Inside a robot's elbow, cables pass through a hollow motor shaft that spins at 3,030 rpm. Something must keep them off it. The same part must carry the output's angle to the circuit board at the rear.

Zero is a shoulder in the output flange's hub. From there the hub offers a Ø21.95 seat, 14 mm deep, and a Ø19 hole behind the shoulder. The spinning shaft surrounds your part from 15 to 113.6 mm, with a Ø24.5 bore at its narrowest; never touch it. The circuit board, from 115 to 117 mm, has a Ø24 hole for your part. A code disc with a Ø22.05 bore sits from 118.4 to 125.2 mm, held by a soft-tipped set screw.

Two 2.7 mm strands and one of 2 mm run through, with their contacts already crimped on. They pull sideways with up to 5 N. Once they are through, a slit plastic bush for a Ø19 hole is glued in at each end, and keeps them off the edges. One per machine, 20 machines yearly.

A plain tube that stands on the output flange answers both needs: it turns slowly with the output, and the shaft spins round it. It is drawn 6061-T6 tube, turned from end to end so that seat and disc run on one axis.

Outside it is Ø22, which leaves 1.25 mm to the shaft and 1 mm to the board all round. In the hub that is 0.05 mm of interference. Heating the hub by 100 K just takes this up, so it is heated further, slipped on and left to shrink. No screw or glue is needed in the narrow hub.

The bore is Ø19, flush with the hole behind the shoulder, so the contacts slide through without catching. The 1.5 mm wall is stiff enough: 5 N at the free end bend it by 5 × 112³ / (3 × 68,900 × 5,100) = 0.007 mm.

At 126.2 mm long it ends 1 mm beyond the disc's hub. A 0.3 mm chamfer there leads the disc on.

The part in build123d (millimetres):

```python
"""Medium cable tube. Z = 0 is the joint's seam; the shoulder in the hub, which is the brief's zero, lies at z = -16."""

import math
from types import SimpleNamespace
from build123d import *

SEAM_GAP = 1.2
BAND_WALL = 1.5
BARREL_SWELL = 1
GEAR_FRONT = 2
PILOT = 2
SEAL_WIDTH = 4
LID = 7
STANDOFF = 15
BOARD = 2
ENCODER_GAP = 1.4
OUTPUT_RING = 6.8
HUB_WALL = 4
TUBE_STOP = 1
CAP_BOSS = 9
MAIN = SimpleNamespace(name="Main", shaft=30, shoulder=34, bore=24.5, bearing=42, inner_ring=34.5, outer_ring=38.5, seal=37, hub=52,
                       tube=22, tube_bore=19, tube_seat=14, star=46, circlip=(27.6, 1.5, 4.8), encoder=56, track=24.25, board=98, board_circle=74, plug_radius=36, plug_height=17.6, phase_radius=34.5,
                       terminal_pitch=7.5, strand=3.2, core=2.2, lead_angle=314, lead_hole=8, grommet=7, grommet_radius=34)


def seam_size(**sizes):
    """A size of connection: a spigot in a port, and a ring of screws under a band."""
    j = SimpleNamespace(**sizes)
    j.radius = (j.barrel + BARREL_SWELL) / 2
    j.spigot = j.barrel - 2 * (BAND_WALL + j.port_wall)
    j.screw_z = -SEAM_GAP - j.band / 2
    return j


def joint_size(**sizes):
    """A size of joint. Its z runs from the seam toward the cap, its x toward the side port."""
    j = seam_size(**sizes)
    j.hat_recess = j.spline + 2
    j.nose_track = j.nose - 1
    j.nose_seal = j.nose_track + j.front.seal - j.front.shaft
    j.tube_start = GEAR_FRONT - SEAL_WIDTH - j.end.tube_seat
    j.hub, j.hub_end = j.nose_seal + 2 * HUB_WALL, j.tube_start - TUBE_STOP
    j.spline_end = GEAR_FRONT + j.spline_width
    j.bearing_end = j.spline_end + j.bearing_width
    j.gear_end = j.bearing_end + j.hat_flange
    j.seat = j.gear_end + j.motor_flange
    j.stack_start = j.seat + 1.5 + j.end_turns
    j.stack_end = j.stack_start + j.stack
    j.sleeve_end = j.stack_end + j.end_turns + 1.5 + PILOT
    j.lid_end = j.sleeve_end + LID
    j.board_z = j.lid_end + STANDOFF
    j.tube_end = j.board_z + BOARD + ENCODER_GAP + OUTPUT_RING + 1
    j.rim = j.reach + j.barrel / 2 + 2 - j.radius * math.tan(math.radians(j.slant))
    j.crown = j.reach + j.barrel / 2 + j.cap_rise
    j.cap_circle = 2 * j.radius - CAP_BOSS - 1
    j.sizes = sizes
    return j


MEDIUM = joint_size(name="Medium", end=MAIN, front=MAIN, nose=29, barrel=120, reach=63, port=74, slant=18, cap_rise=14, wall=4.5, band=12, cap_screws=(45, 135, 225, 315),
                    port_wall=4.5, spigot_length=13, spigot_wall=11, web=4, link_screw=(4, 10), count=8,
                    gear=110, gear_circle=102, gear_screw=(4, 35), spline=85, spline_circle=77, spline_screw=(4, 14), flexspline=63,
                    spline_width=10, bearing_width=21, hat_flange=3, motor_flange=5, ledge=94, ledge_length=13,
                    stator=80, stack=18, end_turns=6.5, rotor=54, sleeve=92, lead_radius=34)


def half_section(*corners):
    """Half the section of a round piece, from corners (diameter, z); a third number chamfers that corner."""
    with BuildSketch(Plane.XZ) as sketch:
        Polygon(*[(c[0] / 2, c[1]) for c in corners], align=None)
        for d, z, size in (c for c in corners if len(c) == 3):
            chamfer(sketch.vertices().sort_by_distance((d / 2, z))[0], size)
    return sketch.sketch


j = MEDIUM

with BuildPart() as part:
    revolve(half_section((j.end.tube_bore, j.tube_start), (j.end.tube, j.tube_start), (j.end.tube, j.tube_end, 0.3), (j.end.tube_bore, j.tube_end)), Axis.Z)

result = part.part
```
